The camera of a pool vehicle sits in a length of pipe. This part closes the pipe's back end for good and lets one cable out.

Requirements:
- Pipe: ABS, 60.3 mm outside, 3.91 mm wall, cut square, with a 0.8 mm chamfer on its outer edge.
- Cable gland on the pipe's axis: M12 x 1.5, 8 mm of thread, with a sealing washer 16 mm across that is 1.2 mm thick when tightened. It needs a flat outer face.
- Watertight at 5 m (0.05 MPa) in chlorinated water.
- The camera is serviced from the other end, so this joint is never opened.
- One is needed a year.

A joint that is never opened can be cemented, and the pipe is ABS, so the cap is ABS too. For a single round part, turning from bar is the direct way.

The socket is 60.4 mm in diameter and 24 mm deep. The chamfers on the pipe and at the mouth take 1.6 mm of that depth, which leaves π x 60.3 x 22.4, about 4,200 mm², of cemented seal. The outside is 70 mm, which leaves a 4.8 mm wall. Chamfers of 0.8 mm at the mouth lead the pipe in.

The gland sets the floor's thickness. With its washer tightened, 6.8 mm of thread reaches in, so an 8 mm floor takes it all. Pressure hardly matters: 1.24 x 0.05 x 30.2² / 8² gives 0.9 MPa for a disc without a hole. The gland's hole doubles that at its edge, to about 1.8 MPa, which is still little for ABS.

The back edge is rounded by 7 mm. The flat left inside it is 56 mm across, ample for the washer.

The model, in CadQuery:

```python
"""Camera cap. Socket for 2 inch pipe; M12 x 1.5 for the gland."""

import cadquery as cq

PIPE_LEAD = 0.8
TUBE_SOCKET = 60.4
END_D, END_L, END_FLOOR, END_R, GLAND_D = 70, 32, 8, 7, 12  # gland M12 x 1.5

result = (
    cq.Workplane("XY")
    .circle(END_D / 2)
    .extrude(END_L)
    .faces("<Z")
    .edges()
    .fillet(END_R)
    .faces(">Z")
    .workplane()
    .hole(TUBE_SOCKET, END_L - END_FLOOR)
    .faces(">Z")
    .edges()
    .chamfer(PIPE_LEAD)
    .faces(">Z")
    .workplane()
    .hole(GLAND_D)
)
```
